- Covers the open end of a conveyor oven, where the film leaves over the exit roller. Folded up, it gives access for threading.
- Datum: the hinge axis, across the hood's front.
- Two torque hinges, 2.5 N·m each, sit at x = ±238 mm. Each has a leaf 6 mm thick with two M4 threads 21 mm apart, 20 mm from the axis.
- The flap turns 58° from folded up (leaves vertical) to down, and must stay where it is left.
- Down, it must reach over the machine's front edge, 159 mm ahead of the axis. The cabinets' tops, 670 mm apart, are 32 mm below the axis.
- The belt's top is 50 mm below the axis.
- End plates are welded on; overall width 700 mm.
- Warm, oily air; 200 a year.

The flap is a canopy: turned down, it must run out over the roller and then close the front. One 1.21 mm DC01 sheet does this with four bends. It is laser-cut, bent, welded to its end plates and powder coated.

A 48 mm leg lies on the hinge leaves, with a 15 mm lip along its lower edge as a stiffener. Legs of 30 and 88 mm then lead outward. With the flap down the longer one slopes 20° downward. The last 22 mm hang vertically, 163 mm ahead of the axis, and end 3 mm above the cabinets' tops.

The sheet is 697.6 mm wide, which leaves 1.2 mm for each end plate.

With its end plates the flap weighs about 1.4 kg, its centre 89 mm from the axis: 14 N × 0.089 m = 1.2 N·m. The hinges hold 5 N·m, so it stays at any angle.

The part in CadQuery (millimetres):

```python
"""Flap."""

import math

import cadquery as cq

LIGHT = 1.21
PLATE = 3.04
M4_CLEAR = 4.5
SIDES = (-1, 1)  # left, right
LEAF_T = 6
LEAF_HOLES = [(-10.5, 20), (10.5, 20)]
FLAP_W = 700
FLAP_HINGE_X = 238
FLAP_LEGS = [(15, 0), (48, 90), (30, 125), (88, 142), (22, 212)]  # length and heading, folded up


def polar(length, angle):
    a = math.radians(angle)
    return cq.Vector(length * math.cos(a), length * math.sin(a))


FLAP_PATH = [cq.Vector(-LEAF_T - FLAP_LEGS[0][0], 8)]
for leg in FLAP_LEGS:
    FLAP_PATH.append(FLAP_PATH[-1] + polar(*leg))


def fold(path, width, t):
    """Bent sheet, centred on the YZ plane: the metal lies left of the path, and each inside radius is t."""
    lefts = [cq.Vector(a.y - b.y, b.x - a.x).normalized() for a, b in zip(path, path[1:])]
    back = [
        p + (a + b) * (t / (1 + a.dot(b)))
        for p, a, b in zip(path, lefts[:1] + lefts, lefts + lefts[-1:])
    ]
    sheet = (
        cq.Workplane("YZ")
        .polyline([(p.x, p.y) for p in path + back[::-1]])
        .close()
        .extrude(width / 2, both=True)
    )
    # every bend turns left, so the back is the inside
    for p, q in zip(path[1:-1], back[1:-1]):
        for corner, radius in ((q, t), (p, 2 * t)):
            sheet = sheet.edges(cq.selectors.NearestToPointSelector((0, corner.x, corner.y))).fillet(radius)
    return sheet


holes = (
    cq.Workplane("XZ", origin=(0, -LEAF_T, 0))
    .pushPoints([(s * FLAP_HINGE_X + x, z) for s in SIDES for x, z in LEAF_HOLES])
    .circle(M4_CLEAR / 2)
    .extrude(PLATE, both=True)
)

result = fold(FLAP_PATH, FLAP_W - 2 * LIGHT, LIGHT).cut(holes)
```
